Before cutting on our rotary table, the operator locks an eccentric sleeve that holds the worm in mesh. He does it by hand, without tools, and half a turn back must free it. This part does the locking.

It works straight down through an M6 thread, 11 mm long, in the top of the housing. Heights are from that top. The sleeve's surface lies 11.5 mm down, in a band 8 mm wide and 31 mm in diameter; the sleeve itself turns in a 32 mm bore. A full cut tries to turn it with an estimated 2 Nm.

The handle is a bought grooved pin, 4 mm thick and 32 mm long, pushed with about 50 N at each end. The table's edge is 17.8 mm from the thread's axis, and overhanging work may pass 26.7 mm up. Expect chips and coolant. Quantity: 1,500 a year.

A screw that presses its tip on the sleeve holds it by friction. The pin gives about 50 N x 30 mm = 1.5 Nm, and so 1.5 Nm / (0.2 x 6 mm) = 1,250 N at the tip. With a friction of 0.1 at tip and bore, that holds 1,250 N x 0.1 x (15.5 + 16) mm = 3.9 Nm, about twice what is asked.

With a 24 mm shank, threaded for 20 mm, the head stands 12.5 mm above the housing when the tip meets the sleeve. It therefore cannot seat first, and fingers reach round the pin.

The head is 14 mm across and 13.5 mm high. Its top ends 26 mm up, and still clears overhanging work half a turn back. A 4 mm cross hole takes the pin, which sweeps 16 mm and misses the table by 1.8 mm.

It is turned from free-cutting steel, tumbled and blackened.

CAD program (build123d, mm):

```python
"""Lock screw. z = 0 is the underside of the head, 12.5 mm above the housing's top when the tip meets the sleeve."""

from build123d import *

EDGE = 0.5
PITCH = {3: 0.5, 4: 0.7, 5: 0.8, 6: 1, 8: 1.25, 10: 1.5, 16: 1}
KNOB_D = 14
KNOB_H = 13.5
LOCK_L = 24
BAR_D = 4


def chamfered(points):
    """The corners of an outline; a third number chamfers that corner."""
    out = []
    for k, point in enumerate(points):
        here = Vector(*point[:2])
        if len(point) == 2:
            out.append(point)
        else:
            out += [tuple(here + (Vector(*points[j][:2]) - here).normalized() * point[2])[:2] for j in (k - 1, (k + 1) % len(points))]
    return out


def section(points, plane=Plane.XZ):
    """A closed outline on a plane; on XZ it is the (radius, z) section of a turned piece."""
    return plane * Face(Wire.make_polygon(chamfered(points)))


def radial(r, turn, z):
    """A place on a cylinder, with its z pointing outward."""
    return Rot(0, 0, turn) * Pos(r, 0, z) * Rot(0, 90, 0)


def tip(m, length):
    """The section of a thread's chamfered end, at z = -length."""
    return [(0, -length), (m / 2, -length, 0.7 * PITCH[m])]


m = 6
length = LOCK_L
cross_hole = BAR_D

with BuildPart() as screw:
    revolve(section([*tip(m, length), (m / 2, 0), (KNOB_D / 2, 0, EDGE), (KNOB_D / 2, KNOB_H, 1), (0, KNOB_H)]), Axis.Z)
    with Locations(radial(0, 0, KNOB_H / 2)):
        Hole(cross_hole / 2)

result = screw.part
```
